Design the wheel that the input pinion of a gear reducer drives. Distances start at the hub's front face.

- Pinion: 23 teeth, module 1.5, right-hand helix of 14.07 degrees, no shift, teeth at 3 to 25 mm, centre distance 75 mm. The wheel turns 3.2 times slower.
- Shaft: 19.99 mm seat with a 6 x 6 x 28 mm key, 3.5 mm deep in the shaft. A spacer stops the hub at 30 mm; a shim and circlip hold it at 0.
- Fitting: by hand, inside the housing, where no press reaches. It may be warmed to 150 °C, and is levered off for service.
- Torque: 53 N m in both directions, 105 N m at starts.
- Room: 64 mm below the shaft's axis.
- Tooth flanks cannot be ground after hardening.
- Quantity: 4,000 a year.

Hand fitting decides the bore. At 19.99 mm it matches the seat, and the key carries the torque. Warmed by 130 K the bore grows 20 x 11.5e-6 x 130 = 0.03 mm, enough to slide on. The key stands 2.5 mm into the hub, where its pressure is 2 x 53,000 / (20 x 2.5 x 22) = 96 N/mm².

The wheel has 74 left-hand teeth, 20 mm wide, and is 117.4 mm across, which leaves 5 mm below it. It is forged in 31CrMoV9, then turned, broached, hobbed and nitrided; with no quench the flanks need no grinding.

The forging is dished on both sides to a 10 mm web, with 7 degrees of draft. At least 5.7 mm of rim stays under the tooth roots. The hub is 38 mm across at the web and 30 mm long, which takes the whole key and leaves 4.5 mm at the keyway's corners.

The part in build123d (millimetres):

```python
"""First wheel."""

from math import acos, atan, cos, degrees, pi, radians, sin, tan
from typing import NamedTuple
from build123d import *

CENTRES = 75  # from the input pinion's axis to the wheel's
BACKLASH = 0.07  # off each tooth
BREAK = 0.5  # chamfer on turned edges
TOOTH_LEAD = (1, 1)


class Gear(NamedTuple):
    teeth: int
    module: float
    shift: float
    helix: float  # right-handed if positive
    width: float

    @property
    def pitch_r(self):
        return self.module * self.teeth / 2 / cos(radians(self.helix))

    @property
    def tip_r(self):
        return self.pitch_r + self.module * (1 + self.shift)

    @property
    def lead(self):
        return 2 * pi * self.pitch_r / tan(radians(self.helix))


def stage(pinion, wheel, module, shift, hand, width):
    helix = hand * degrees(acos(module * (pinion + wheel) / (2 * CENTRES)))
    return Gear(pinion, module, shift, helix, width + 2), Gear(wheel, module, -shift, -helix, width)


PINION_1, WHEEL_1 = stage(23, 74, 1.5, 0, 1, 20)
DIE_DRAFT = 1.5


class Blank(NamedTuple):
    bore: float
    hub_d: float
    hub_length: float
    teeth_from: float
    rim_d: float
    web: float
    keyway: tuple  # width, and from the axis to its floor


WHEEL_1_SEAT = 19.99
BLANK_1 = Blank(WHEEL_1_SEAT, 38, 30, 4, 98, 10, (6, 12.8))
FORGE_DRAFT = 7


def lean(depth, angle=DIE_DRAFT):
    return abs(depth) * tan(radians(angle))


def revolved(points):
    """A solid about z from (r, z) or (r, z, corner radius)."""
    with BuildPart() as part:
        with BuildSketch(Plane.XZ) as section:
            Polygon(*[point[:2] for point in points], align=None)
            for r, z, radius in (point for point in points if len(point) == 3):
                fillet(section.vertices().sort_by_distance((r, z, 0))[0], radius)
        revolve(axis=Axis.Z)
    return part.part


def tube(bore, d, z0, z1):
    return revolved([(bore / 2, z0), (d / 2, z0), (d / 2, z1), (bore / 2, z1)])


def tooth_gaps(gear):
    """The section of what the hob takes; one gap lies on x."""
    pressure = atan(tan(radians(20)) / cos(radians(gear.helix)))
    base, root, outside = gear.pitch_r * cos(pressure), gear.tip_r - 2.25 * gear.module, gear.tip_r + 0.2
    involute = lambda angle: tan(angle) - angle
    half = lambda r: (pi / 2 - 2 * gear.shift * tan(radians(20)) + BACKLASH / gear.module) / gear.teeth - involute(pressure) + involute(acos(min(1, base / r)))
    radii = [root + (outside - root) * k / 5 for k in range(6)]
    left, right = ([(r * cos(half(r)), side * r * sin(half(r))) for r in radii] for side in (1, -1))
    with BuildSketch() as section:
        with BuildLine():
            Spline(right)
            ThreePointArc(right[-1], (outside, 0), left[-1])
            Spline(left)
            ThreePointArc(left[0], (root, 0), right[0])
        make_face()
    return [place * section.face() for place in PolarLocations(0, gear.teeth)]


def helical(section, gear, middle, past=0):
    """The section wound along the gear's face, unturned at its middle."""
    length = gear.width + 2 * past
    twist = 360 * length / gear.lead
    return Pos(Z=middle - length / 2) * Rot(Z=-twist / 2) * Solid.extrude_linear_with_rotation(section, (0, 0, 0), (0, 0, length), twist)


def wheel_dishes(gear, blank):
    """The two forged hollows between hub and rim."""
    middle, reach = blank.teeth_from + gear.width / 2, blank.hub_length
    slope = lean(reach, FORGE_DRAFT)
    for way in (-1, 1):
        floor = middle + way * blank.web / 2
        yield revolved([(blank.hub_d / 2, floor, 4), (blank.rim_d / 2, floor, 4), (blank.rim_d / 2 + slope, floor + way * reach), (blank.hub_d / 2 - slope, floor + way * reach)])


gear = WHEEL_1
blank = BLANK_1

r, end = blank.bore / 2, blank.hub_length
bore = revolved([(0, 0), (r + BREAK, 0), (r, BREAK), (r, end - BREAK), (r + BREAK, end), (0, end)])
keyway = Solid.make_box(blank.keyway[1], blank.keyway[0], end, Plane((0, -blank.keyway[0] / 2, 0)))
teeth, middle = Face(Wire.make_circle(gear.tip_r)).cut(*tooth_gaps(gear)).face(), blank.teeth_from + gear.width / 2
tip, half, lead = gear.tip_r, gear.width / 2, TOOTH_LEAD[0]
chamfers = [revolved([(tip - lead - 1, middle + way * (half + 1)), (tip + 1, middle + way * (half + 1)), (tip + 1, middle + way * (half - lead - 1))]) for way in (-1, 1)]
with BuildPart() as part:
    add([helical(teeth, gear, middle), tube(0, blank.hub_d + 8, 0, end)])
    add([*wheel_dishes(gear, blank), *chamfers, bore + keyway], mode=Mode.SUBTRACT)

result = part.part
```
